We are after the piston and rod of the damper that brakes a prosthetic knee. At 200 bar it is pushed with 6.3 kN as the knee bends and pulled with 5.3 kN as it straightens.

Distances are from the damper's lower pin. The honed bronze bore is 20 mm, with its floor at 64 and the gland's face at 112. Four 2.5 mm ports round the bore are centred at 109, and oil must pass them even with the rod fully out. The gland holds a U-cup and a wiper for an 8 mm rod; its outer end, where the wiper's lip runs, is at 125. The upper eye's centre moves between 144.6 and 181.5. Its M7 × 0.75 thread begins 14 mm below that centre and is 9 mm deep.

The controller meters stance through valves, so leakage past the piston has to be very small. The gland is fitted from the eye's end. 300 a year.

Stance control fails if oil slips past the piston, so it carries a PTFE glide ring in a groove 2.2 mm wide. The steel itself is 0.06 mm under the bore.

Rod and piston are turned as one piece from quenched and tempered 42CrMo4, so no joint inside the cylinder can loosen under a load that reverses at each step. The M7 thread is the weakest section, at 6300 / 31.1 = 203 MPa. It is long enough for a lock nut below the eye.

The piston is 8 mm long and starts 71 mm below the eye's centre. That leaves 1.5 mm to the gland and 1.6 mm to the floor at the ends of travel. Its top is turned down to 18 mm across, so the ports stay open with the rod out.

The rod is ground and hard chromed for its seals. A 20 degree cone down to the thread lets their lips slide on, and a 1.5 mm fillet joins rod and piston.

The model, in FreeCAD:

```python
"""Knee rod. z = 0 is where the eye's thread begins, 14 mm below the eye's centre, and z points up to the eye; it moves between 130.6 and 167.5 from the damper's lower pin."""

import math
import FreeCAD as App
import Part
from FreeCAD import Vector

ROD_LEAD = 20


def tan(angle):
    return math.tan(math.radians(angle))


def rod_end(r, d, pitch, thread):
    """Corners from a rod of radius r up the cone that leads its seals on, and over its smaller thread, which runs out a pitch short of the cone."""
    plain = thread[0] - pitch
    return [(r, plain - (r - d / 2) / tan(ROD_LEAD)), (d / 2, plain), (d / 2, thread[1] - 0.5), (d / 2 - 0.5, thread[1]), (0, thread[1])]


KD_PISTON = 20
KD_ROD = 8
GLIDE_W, GLIDE_DEPTH = 2.2, 2.45  # groove for a PTFE piston seal, ISO 7425-1 light series
KNEE_ROD_L = 57
KNEE_ROD_THREAD = (-3.2, 8)
KNEE_THREAD_D = 7
KNEE_ROD_PITCH = 0.75
KNEE_PISTON_H = 8
KNEE_ROD_R, KNEE_PISTON_R, KNEE_PISTON_Z = (KD_ROD - 0.02) / 2, (KD_PISTON - 0.06) / 2, -KNEE_ROD_L - KNEE_PISTON_H
KNEE_GLIDE_Z = KNEE_PISTON_Z + 1.8
KNEE_ROD = [
    (0, KNEE_PISTON_Z),
    (9.5, KNEE_PISTON_Z),
    (KNEE_PISTON_R, KNEE_PISTON_Z + 0.5),
    (KNEE_PISTON_R, KNEE_GLIDE_Z),
    (KD_PISTON / 2 - GLIDE_DEPTH, KNEE_GLIDE_Z),
    (KD_PISTON / 2 - GLIDE_DEPTH, KNEE_GLIDE_Z + GLIDE_W),
    (KNEE_PISTON_R, KNEE_GLIDE_Z + GLIDE_W),
    (KNEE_PISTON_R, -KNEE_ROD_L - 2.8),
    (9, -KNEE_ROD_L - 2.3),
    (9, -KNEE_ROD_L),
    (KNEE_ROD_R, -KNEE_ROD_L),
    *rod_end(KNEE_ROD_R, KNEE_THREAD_D, KNEE_ROD_PITCH, KNEE_ROD_THREAD),
]

profile = Part.makePolygon([Vector(r, 0, z) for r, z in KNEE_ROD + KNEE_ROD[:1]])
piece = Part.Face(profile).revolve(Vector(0, 0, 0), Vector(0, 0, 1), 360)

# the rod's root on the piston
root = [
    e for e in piece.Edges
    if isinstance(e.Curve, Part.Circle)
    and abs(e.Curve.Radius - KNEE_ROD_R) < 1e-4
    and abs(e.Curve.Center.z + KNEE_ROD_L) < 1e-4
]
result = piece.makeFillet(1.5, root)
Part.show(result)
```
